A steel cabinet door of about 10 kg, 596 mm wide, hangs on three pins 3.9 mm thick, and this part, fixed in the door's folded corner, turns on one of them. From the pin's axis, the inside of the door's skin lies 7.6 mm in front and the inside of its edge 5.1 mm outboard, with a bend of 1.9 mm inner radius between them; the edge's rim lies 6.5 mm behind the axis and strikes the fixed hinge leaf when the door stops at 128°, and the pin stands 37 mm out of that leaf. One knuckle may carry the whole 100 N, and with the outer hinges 800 mm apart the door pulls sideways with 100 x 291 / 800 = 36 N; the cabinet's flange 10.5 mm behind the axis must be cleared throughout the swing, as must the door's seal, 8.5 mm inboard, and 1,500 are needed a year.

I mill this knuckle from S235 flat bar, which welds to the steel door, and milled faces sit squarely in its corner. Two flats, 7.6 and 5.1 mm from the bore's axis, bear on skin and edge. The corner between them is rounded to 2.2 mm, so it clears the 1.9 mm bend and both flats touch.

Behind the axis the block reaches 4.5 mm, which is within 2 mm of the edge's rim. The leaf strikes the thin edge just beside the block and pushes it outward, away from the flat, so the flat alone can't back it. A weld along all 32 mm of the block's rounded rear corner must tie the edge to it.

The bore of 4.1 mm turns freely on the 3.9 mm pin, in a round boss 9 mm across. At 32 mm long, the sideways pull presses with only 36 / (3.9 x 32) = 0.3 MPa, and the pin still shows at the far end. No point lies more than 8.6 mm from the axis, so the knuckle passes the flange at 10.5 mm, and the boss stays 4 mm off the seal. It is coated together with the door, with the bore plugged, as a coat of 0.1 mm on its wall would take up all 0.2 mm of play on the pin.

CAD program (FreeCAD, mm):

```python
"""Hinge knuckle."""

import math
import FreeCAD as App
import Part
from FreeCAD import Vector

GA14 = 1.9
EDGE = 0.3
DOOR_W = 596
DOOR_Y = -20
DOOR_IN = DOOR_Y + GA14
HINGE_X = 291
HINGE_Y = -10.5
KNUCKLE_D = 9
KNUCKLE_L = 32
KNUCKLE_BORE = 4.1


def fillet_upright(shape, x, y, radius):
    """Rounds the upright edge at (x, y)."""
    edges = [e for e in shape.Edges if e.CenterOfMass.distanceToPoint(Vector(x, y, 0)) < 1e-3]
    return shape.makeFillet(radius, edges)


def make_hinge_knuckle():
    """Welded into the door's corner, where it braces the edge that meets the stop."""
    skin, edge, r = DOOR_IN - HINGE_Y, DOOR_W / 2 - GA14 - HINGE_X, KNUCKLE_D / 2
    bottom = -KNUCKLE_L / 2
    neck = -math.sqrt(r**2 - 4**2)  # where the barrel meets the flat at x = -4

    barrel = Part.Arc(Vector(0, r, bottom), Vector(-r, 0, bottom), Vector(-4, neck, bottom)).toShape()
    sides = Part.makePolygon([
        Vector(-4, neck, bottom),
        Vector(-4, skin, bottom),
        Vector(edge, skin, bottom),
        Vector(edge, r, bottom),
        Vector(0, r, bottom),
    ])
    part = Part.Face(Part.Wire([barrel] + sides.Edges)).extrude(Vector(0, 0, KNUCKLE_L))

    part = fillet_upright(part, edge, skin, GA14 + EDGE)
    part = fillet_upright(part, edge, r, 1.5)
    part = fillet_upright(part, -4, neck, 5)
    return part.cut(Part.makeCylinder(KNUCKLE_BORE / 2, KNUCKLE_L + 2, Vector(0, 0, bottom - 1)))


result = make_hinge_knuckle()
Part.show(result)
```
